- Toy robots fight with these: the front half of a left fist, which has the thumb.
- Datum: underside of the forearm's cuff is y 0, the forearm's centre line x 0 with x outward, the fist's seam z 0 with z forward (mm).
- Cuff: floor from y 0 to 1.2, with a slot 6.1 wide, centred at x 4.4 and 2.25 deep from the seam. Above the floor there is 3.5 of free height, from x −5 to 9. The cuff closes round the fist from front and back.
- Rear half: same seam, with a 1.75 socket, 2.2 deep, at (7.2, −8.4).
- Target: the other robot's chest button. It stands 1.7 proud in an opening 16 by 14.2 and releases at 1.7 of travel, so the fist's outer side should reach a little into the opening.
- Blows come from arms of about 12 g at about 1 m/s.
- The fist does not move at the wrist.
- 200,000 a year.

A flat fist would press the button only flush with its frame, which is just the release travel. So the outer side of the palm is curved at 22 mm radius, and its front edge is rounded at 3 mm. Over a 14 mm opening the curve dips in by 1.1 mm.

The wrist is a flat stem, 6 mm wide, with a 9 mm head that lies behind the cuff's floor with 0.1 mm of play. The closing cuff traps it, and the fist needs no fastener of its own.

ABS takes such light blows and comes in colour. Palm and fingers are hollowed from the seam to walls of about 1.2 mm. A 1.6 mm peg finds the rear half, and the two are cemented.

The thumb lies across the front, starting 4.6 mm from the seam. Palm and fingertip run straight down beneath it, so the core can form its underside and the mould needs no slide.

The model, in CadQuery:

```python
"""Left fist front. Y is measured from the elbow: the underside of the cuff, the brief's y 0, lies at WRIST, Y = -33.6."""

from math import radians, tan
import cadquery as cq

WALL = 1.2
DRAFT = 1
RIB_DRAFT = 0.6
PEG_D, PEG_LENGTH, PEG_BOSS_D = 1.6, 1.8, 3.5
WRIST = -33.6
FIST_DEPTH = 7.3
THUMB_FROM = 4.6
BALL_AT = (4.3, -36.4)
BALL_D = 5
PALM_OUTLINE = [(1, WRIST - 0.1), (2.2, -39.4), (4.2, -48), (8.4, -52), (13, -43.3, 22), (10, WRIST - 0.1)]
FINGER_OUTLINE = [(6.6, -47.9), (-1.3, -48.4), (-3, -47.1), (-2.6, -43.2), (-6, -42.3), (-7.5, -43), (-8.2, -48), (-7, -50.7),
                  (-0.6, -53, 12), (4.2, -52.8), (7.2, -51)]
THUMB_OUTLINE = [(3, WRIST - 0.2), (-1.5, WRIST - 0.2), (-3.2, -34.6), (-9.4, -38, 3), (-10.4, -42.4), (-6.9, -43.4),
                 (-4.4, -41, 4), (-1, -39.5), (3, -39.5)]
WRIST_X, WRIST_STEM, WRIST_HEAD, WRIST_DEPTH = 4.4, 6, 9, 2.2


def both(points):
    """The whole of an outline that is symmetric about X = 0, from its right half, bottom to top."""
    return points + [(-x, y) for x, y in reversed(points)]


def inset(points, by):
    """An outline moved inward, with mitred corners; a third number is a corner's radius."""
    ring = [cq.Vector(p[0], p[1]) for p in points]
    way = 1 if sum(a.cross(b).z for a, b in zip(ring, ring[1:] + ring[:1])) > 0 else -1
    moved = []
    for k, point in enumerate(ring):
        a, b = (point - ring[k - 1]).normalized(), (ring[(k + 1) % len(ring)] - point).normalized()
        mitre = point + cq.Vector(-a.y - b.y, a.x + b.x) * (way * by / (1 + a.dot(b)))
        radius = [r - by * (1 if a.cross(b).z * way > 0 else -1) for r in points[k][2:]]
        moved.append((mitre.x, mitre.y, *[r for r in radius if r > 0.2]))
    return moved


def facets(*levels):
    """A flat-sided loft through (Z, outline) levels with the same number of corners."""
    rings = [[cq.Vector(p[0], p[1], z) for p in points] for z, points in sorted(levels, key=lambda level: level[0])]
    if sum(a.cross(b).z for a, b in zip(rings[0], rings[0][1:] + rings[0][:1])) < 0:
        rings = [ring[::-1] for ring in rings]
    sides = [rings[0][::-1], rings[-1]]
    for low, high in zip(rings, rings[1:]):
        for k in range(len(low)):
            a, b, c, d = low[k - 1], low[k], high[k], high[k - 1]
            twist = (b - a).cross(c - a).normalized().dot(d - a)
            sides += [[a, b, c, d]] if abs(twist) < 1e-7 else [[a, b, c], [a, c, d]] if twist < 0 else [[a, b, d], [b, c, d]]
    faces = [cq.Face.makeFromWires(cq.Wire.makePolygon(side, close=True)) for side in sides]
    return cq.Workplane(obj=cq.Solid.makeSolid(cq.Shell.makeShell(faces)).fix().clean())


def pad(points, z0, z1, lean=DRAFT, edge=0):
    """An outline extruded from z0 to z1, narrowing by its draft, with its corners and its top edge rounded."""
    solid = facets((z0, points), (z1, inset(points, abs(z1 - z0) * tan(radians(lean)))))
    for x, y, radius in (p for p in points if len(p) > 2):
        corner = cq.Vertex.makeVertex(x, y, z0)
        upright = solid.edges().filter(lambda e: abs(e.startPoint().z - e.endPoint().z) > 0.9 * abs(z1 - z0))
        solid = upright.sort(lambda e: e.distance(corner))[0].fillet(radius)
    return solid.edges(">Z").fillet(edge) if edge else solid


def post(at, d, z0, z1, lean=DRAFT):
    """A round boss or core pin, d across at z0, narrowing toward z1."""
    length = abs(z1 - z0)
    return cq.Workplane(obj=cq.Solid.makeCone(d / 2, d / 2 - length * tan(radians(lean)), length,
                                              cq.Vector(*at, z0), cq.Vector(0, 0, z1 - z0)))


def add_pegs(half, skin, places, root):
    """Bosses with locating pegs, inside a half shell."""
    for at in places:
        half = half.union(post(at, PEG_BOSS_D, 0, root, -RIB_DRAFT).intersect(skin))
        half = half.union(post(at, PEG_D, 0, -PEG_LENGTH, 2).edges("<Z").fillet(0.3))
    return half


def fist_skin():
    """A palm that swells toward the seam, two curled fingers and the headed wrist stem; the front half has the thumb and its ball."""
    floor, top = WRIST + WALL + 0.1, FIST_DEPTH + 0.6
    skin = pad(PALM_OUTLINE, 0, FIST_DEPTH + 0.3)
    skin = skin.edges(">Z").filter(lambda e: e.Center().x > 8).fillet(3)
    skin = skin.union(facets((0, [(2.4, -39.7), (1.2, -42), (2.5, -49.3), (6, -49.3), (4, -42)]),
                             (FIST_DEPTH - 0.5, [(2.6, -39.9), (3.1, -42), (4.8, -49.1), (5.4, -49.1), (3.6, -42)])))
    skin = skin.union(pad(FINGER_OUTLINE, 0, FIST_DEPTH / 2, edge=0.4))
    skin = skin.union(pad(inset(FINGER_OUTLINE, 0.45), FIST_DEPTH / 2 - 0.5, FIST_DEPTH, edge=0.5))
    for at in ((-0.8, -52.9), (-7.9, -49.6)):
        skin = skin.cut(post(at, 1.1, 0, FIST_DEPTH + 1, -5))
    stem = both([(WRIST_STEM / 2, WRIST - 1), (WRIST_STEM / 2, floor), (WRIST_HEAD / 2, floor), (WRIST_HEAD / 2, floor + 1.5)])
    skin = skin.union(cq.Workplane("XY", origin=(WRIST_X, 0, 0)).polyline(stem).close().extrude(WRIST_DEPTH))
    skin = skin.union(pad(THUMB_OUTLINE, THUMB_FROM, top, 8))
    # palm and fingertip stand square under the thumb
    under = pad(THUMB_OUTLINE, THUMB_FROM, 0, 0)
    for points in (PALM_OUTLINE, FINGER_OUTLINE):
        skin = skin.union(pad(inset(points, -0.1), THUMB_FROM, 0, 0).intersect(under))
    skin = skin.cut(post((-9.9, -39.2), 1, THUMB_FROM - 0.1, top, -5))
    ball = cq.Solid.makeSphere(BALL_D / 2, cq.Vector(*BALL_AT, top), cq.Vector(0, 0, 1), 0, 90, 360)
    return (
        skin
        .union(cq.Workplane("XY", origin=(*BALL_AT, FIST_DEPTH - 1)).circle(BALL_D / 2).extrude(top - FIST_DEPTH + 1))
        .union(cq.Workplane(obj=ball))
    )


skin = fist_skin()

half = (
    skin
    .cut(facets((0, [(2.4, -34.9), (3.4, -39.2), (3.8, -47.4), (8, -50), (9.9, -45), (9.9, -41), (9, -34.9)]),
                (4.4, [(2.5, -35), (3.5, -39.2), (5.1, -47.3), (7.9, -49.7), (9.8, -45), (9.8, -41), (8.9, -35)]),
                (6.3, [(2.6, -35.1), (3.6, -39.2), (5.5, -47.2), (7, -48.4), (8.4, -44.6), (8.4, -41), (7.6, -35.1)])))
    .cut(pad([(4.2, -49.5), (-1.8, -49.9), (-4.5, -47.7), (-4.3, -44.4), (-6, -44.1), (-6.6, -47.9), (-5.8, -49.6), (-0.8, -51.2), (4.2, -51.3)],
             0, FIST_DEPTH - WALL))
)

result = add_pegs(half, skin, [(7.2, -42)], FIST_DEPTH - 0.5)
```
